A small robot arm turns on a thin ball bearing at its base. This part holds the bearing's outer ring down in its seat. All positions are from the turning axis.

1. Bearing: 50 mm bore, 65 mm outside, 7 mm wide. Its outer ring lies flush with the top of the seat, and only the outermost 2 mm of its radius may be pressed.
2. The arm's turntable passes through the middle with a neck of 54 mm diameter.
3. Four M4 screws on a 97 mm circle, the first at 30° from straight ahead, pass down through spacers into the base.
4. The arm can tip the bearing with 6.8 N m at most.
5. Outdoor use, 50 a year.

The bearing is flush with its seat, so a flat ring across both is enough, with no step to machine. It is laser-cut from 2 mm 5052 and anodised.

The hole is 61 mm. It covers the outer 2 mm of the bearing's radius and clears the turning neck by 3.5 mm all round. The outside is 108 mm, which leaves just over 3 mm of metal beyond the 4.5 mm screw holes.

A tipping moment of 6.8 N m across the 65 mm bearing is a pair of forces of 6,800 / 65 = 105 N. The lever from the bearing's edge to the screw circle is 16 mm. If 30 mm of the ring's width shares the bending, the stress is 105 × 16 / (30 × 2² / 6) = 84 MPa. That is under half the sheet's yield of about 190, so 2 mm is thick enough.

The model, in CadQuery:

```python
"""Clamp ring."""

import math
import cadquery as cq

CLEAR = {2: 2.4, 2.5: 2.9, 3: 3.4, 4: 4.5, 5: 5.5, 6: 6.6, 8: 9.0}
BEARINGS = {"6001": (12, 28, 8), "6204": (20, 47, 14), "6205": (25, 52, 15), "6805": (25, 37, 7), "6806": (30, 42, 7), "6810": (50, 65, 7), "6811": (55, 72, 9)}
THIN = 2
BASE_D = 108
BASE_CIRCLE = 97
BASE_CLOCK = 30


def polar(radius, degrees, about=(0, 0)):
    return (about[0] + radius * math.cos(math.radians(degrees)), about[1] + radius * math.sin(math.radians(degrees)))


def circle_of(diameter, count, start=0):
    return [polar(diameter / 2, start + 360 * k / count) for k in range(count)]


BASE_BOLTS = circle_of(BASE_CIRCLE, 4, BASE_CLOCK)


def make_clamp_ring():
    return (
        cq.Workplane("XY")
        .circle(BASE_D / 2)
        .circle(BEARINGS["6810"][1] / 2 - 2)
        .pushPoints(BASE_BOLTS)
        .circle(CLEAR[4] / 2)
        .extrude(THIN)
    )


result = make_clamp_ring()
```
